- Carries the feet of a second cabinet, stacked on top, across to the side walls. The top cover itself is 1.21 mm steel sheet.
- Datum: underside of the top cover, x from the cabinet's middle.
- Two feet, 49 mm across, press down through the cover at x = ±287, 450 N each.
- Each end rests on a ledge whose top lies 20 mm below the datum and which reaches in to x = ±314.4. The walls' inner faces are at x = ±320.8.
- The rail moves with the cover, which slides 8 mm front to back before it lifts.
- Insulation begins 41.8 mm below the datum.
- An M4 earth stud sits in an upright face at x = -240, 11.8 mm below the datum.
- Dry, below 70 °C. 2,000 a year.

Each foot stands 30 mm inside its support, so the rail bends with 450 x 30 = 13,500 N mm, constant between the feet. A flat strip 44 x 1.52 mm has a section modulus of 17 mm³ and would see 800 MPa. Folding the same sheet into a channel with legs 20 mm deep gives 318 mm³ and 43 MPa, or 46 MPa at the earth stud's hole.

I use 1.52 mm DC01, laser cut and folded, welded under the cover and powder coated with it. The 44 mm back lies flat against the cover beneath the feet. The legs reach exactly down to the ledges and stand on them edge-on, at about 27 MPa.

At 640 mm long it has 0.8 mm of play at each wall, so it slides with the cover. Both legs are plain except for the 4 mm hole for the earth stud.

The model, in CadQuery:

```python
"""Top rail."""

import cadquery as cq

T = 1.21
MEDIUM = 1.52
W = 644
H = 870
RIM = H - T
RAIL_W = 44
RAIL_H = 20
TOP_EARTH = (-240, 857)

length = W - 4

outside = (
    cq.Workplane("XY", origin=(0, 0, -RAIL_H))
    .box(length, RAIL_W, RAIL_H, centered=(True, True, False))
    .edges("|X and >Z")
    .fillet(2 * MEDIUM)
)
inside = (
    cq.Workplane("XY", origin=(0, 0, -RAIL_H))
    .box(length, RAIL_W - 2 * MEDIUM, RAIL_H - MEDIUM, centered=(True, True, False))
    .edges("|X and >Z")
    .fillet(MEDIUM)
)
earth_hole = (
    cq.Workplane("XZ", origin=(TOP_EARTH[0], RAIL_W / 2, TOP_EARTH[1] - RIM))
    .circle(4 / 2)
    .extrude(4, both=True)
)

result = outside.cut(inside).cut(earth_hole)
```
